This is the turning body of a washing robot's hose guide, on a fixed upright spindle; heights count from the bridge below it. Two 20 × 37 × 9 mm bearings have their lower faces at 7 and 39 mm; under them, up to 6.8 mm, lies a brake 46.5 mm across, whose spring pushes up with 700 N and whose ring, at 1.5 to 3.5 mm, has a 6 mm tab under the rod that must turn with the body, while a 50 mm cap with a 36.9 × 3 mm pilot and three M3 screws on a 43 mm circle, one of them opposite the rod, closes the top at 54 mm. The rod's 25.75 mm spigot leaves at 26 mm, its face 21 mm from the axis, drawn in by an M8 screw that enters 9 mm, and the hose pulls with 40 N at 755 mm, outdoors; 300 a year.

The hose's pull makes 40 × 755 = 30 N m, which the bearings, 32 mm apart, take with about 940 N each. Everything but the rod's socket and the tab's notch is round, so I turn the hub from 6061, which is light and holds threads.

- At 50 mm outside, matching the cap, the wall beside the bearings is 6.5 mm, enough for the M3 threads. Round the 47 mm brake chamber it is 1.5 mm.
- The bearing seats are 0.02 mm under size and grip the outer rings. Shoulders with a 32 mm relief keep clear of the inner rings.
- Between the bearings the bore narrows to 22 mm, which leaves 10 mm of metal for the M8 thread.
- A milled socket, 26 mm across and 4 mm deep, seats the rod's spigot.
- A notch 6.3 mm wide, which ends 4 mm above the bridge, turns the brake's tab.
- The lower edge stays 0.6 mm above the bridge.

The part in build123d (millimetres):

```python
"""Swivel hub."""

from math import cos, radians, sin, tan
from build123d import *

PITCH = {3: 0.5, 4: 0.7, 5: 0.8, 6: 1, 8: 1.25}
LEAD_IN = 0.5
SEAT_PRESS = 0.02
B6904 = (20, 37, 9)
SWIVEL_BEARINGS = (7, 39)
HUB_D, HUB_FROM, HUB_TO, HUB_BORE, HUB_RELIEF = 50, 0.6, 54, 22, 32
DRAG_RING, PRESSURE_RING, BRAKE_BORE = (30, 45, 1.5), (30, 46.5, 2), 47  # a friction brake under the hub keeps the rod where it is left
TAB_W, TAB_PLAY = 6, 0.3  # the pressure ring's tab stands in a notch of the hub, under the rod
WAVE_FITTED = 3.3
CAP_PCD = 43
ROD_D = 30
ROD_WALL = 2
ROD_Z = 26
ROD_SPIGOT_FROM = 21
ROD_BORE = ROD_D - 2 * ROD_WALL


def polar(length, angle, start=(0, 0)):
    return start[0] + length * cos(radians(angle)), start[1] + length * sin(radians(angle))


def outline(points, on=Plane.XY):
    """A face inside the points (x, y), or (x, y, radius) for a rounded corner."""
    if sum(a[0] * b[1] - b[0] * a[1] for a, b in zip(points, [*points[1:], points[0]])) < 0:
        points = points[::-1]
    corners = []
    for before, point, after in zip([points[-1], *points], points, [*points[1:], points[0]]):
        here = Vector(*point[:2])
        back, on_to = (Vector(*before[:2]) - here).normalized(), (Vector(*after[:2]) - here).normalized()
        if len(point) == 2:
            corners.append([here])
            continue
        half, r = radians(back.get_angle(on_to)) / 2, point[2]
        corners.append([here + back * (r / tan(half)), here + (back + on_to).normalized() * (r / sin(half) - r), here + on_to * (r / tan(half))])
    edges = []
    for corner, following in zip(corners, [*corners[1:], corners[0]]):
        if len(corner) == 3:
            edges.append(Edge.make_three_point_arc(*corner))
        if (corner[-1] - following[0]).length > 1e-6:
            edges.append(Edge.make_line(corner[-1], following[0]))
    return on * Face(Wire(edges))


def rectangle(x0, x1, y0, y1, r=0):
    return [(x, y, r) if r else (x, y) for x, y in ((x0, y0), (x1, y0), (x1, y1), (x0, y1))]


def stepped(start, *steps, edge=LEAD_IN):
    """The contour (diameter, z) of a shaft from z = start through steps (diameter, to z), with its outer corners chamfered."""
    points, z = [], start
    for k, (d, to) in enumerate(steps):
        before, after = steps[k - 1][0] if k else 0, steps[k + 1][0] if k + 1 < len(steps) else 0
        points += [(d - 2 * edge, z), (d, z + edge)] if d > before + 2 * edge else [(d, z)]
        points += [(d, to - edge), (d - 2 * edge, to)] if d > after + 2 * edge else [(d, to)]
        z = to
    return points


def bored(start, *steps, edge=LEAD_IN):
    """The same for a bore, with a lead-in at each mouth."""
    points, z = [], start
    for d, to in steps:
        points += [(d, z), (d, to)]
        z = to
    return [(points[0][0] + 2 * edge, start), (points[0][0], start + edge), *points[1:-1], (points[-1][0], z - edge), (points[-1][0] + 2 * edge, z)]


def half_section(outside, inside=None):
    """The face that is revolved about Z, between two contours (diameter, z), or (diameter, z, radius) for a rounded corner."""
    inside = inside or [(0, outside[0][1]), (0, outside[-1][1])]
    return outline([(d / 2, *rest) for d, *rest in [*outside, *inside[::-1]]], Plane.XZ)


def peg(d, spots, along, length, mode=Mode.ADD):
    """Cylinders from each spot along a direction."""
    with Locations(*[Plane(spot, z_dir=along).location for spot in spots]):
        Cylinder(d / 2, length, align=(Align.CENTER, Align.CENTER, Align.MIN), mode=mode)


def holes(d, spots, along, depth):
    peg(d, spots, along, depth, Mode.SUBTRACT)


def drill_depth(size, depth):
    return depth + 2.5 * PITCH[size]


def blind_threads(size, spots, along, depth):
    holes(size, spots, along, depth)
    holes(round(size - PITCH[size], 1), spots, along, drill_depth(size, depth))


Y = (0, 1, 0)
DOWN = (0, 0, -1)
CAP_HOLES = [polar(CAP_PCD / 2, 30 + 120 * k) for k in range(3)]
HUB_SHOULDERS = (SWIVEL_BEARINGS[0] + B6904[2], SWIVEL_BEARINGS[1])
HUB_OUTSIDE = stepped(HUB_FROM, (HUB_D, HUB_TO))
WAVE_Z = DRAG_RING[2] + PRESSURE_RING[2]
BRAKE_TOP, NOTCH_TOP = WAVE_Z + WAVE_FITTED, WAVE_Z + 0.5
HUB_INSIDE = [(BRAKE_BORE, HUB_FROM), (BRAKE_BORE, BRAKE_TOP),
              *bored(BRAKE_TOP, (B6904[1] - SEAT_PRESS, HUB_SHOULDERS[0]), (HUB_RELIEF, HUB_SHOULDERS[0] + 1), (HUB_BORE, HUB_SHOULDERS[1] - 1),
                     (HUB_RELIEF, HUB_SHOULDERS[1]), (B6904[1] - SEAT_PRESS, HUB_TO))]
CAP_THREAD = 7

with BuildPart() as hub:
    revolve(half_section(HUB_OUTSIDE, HUB_INSIDE), Axis.Z)
    holes(ROD_BORE, [(0, ROD_SPIGOT_FROM, ROD_Z)], Y, HUB_D / 2)
    holes(8, [(0, 0, ROD_Z)], Y, HUB_D / 2)
    blind_threads(3, [(x, y, HUB_TO) for x, y in CAP_HOLES], DOWN, CAP_THREAD)
    extrude(outline(rectangle(-(TAB_W + TAB_PLAY) / 2, (TAB_W + TAB_PLAY) / 2, B6904[1] / 2, HUB_D)), NOTCH_TOP, mode=Mode.SUBTRACT)

result = hub.part
```
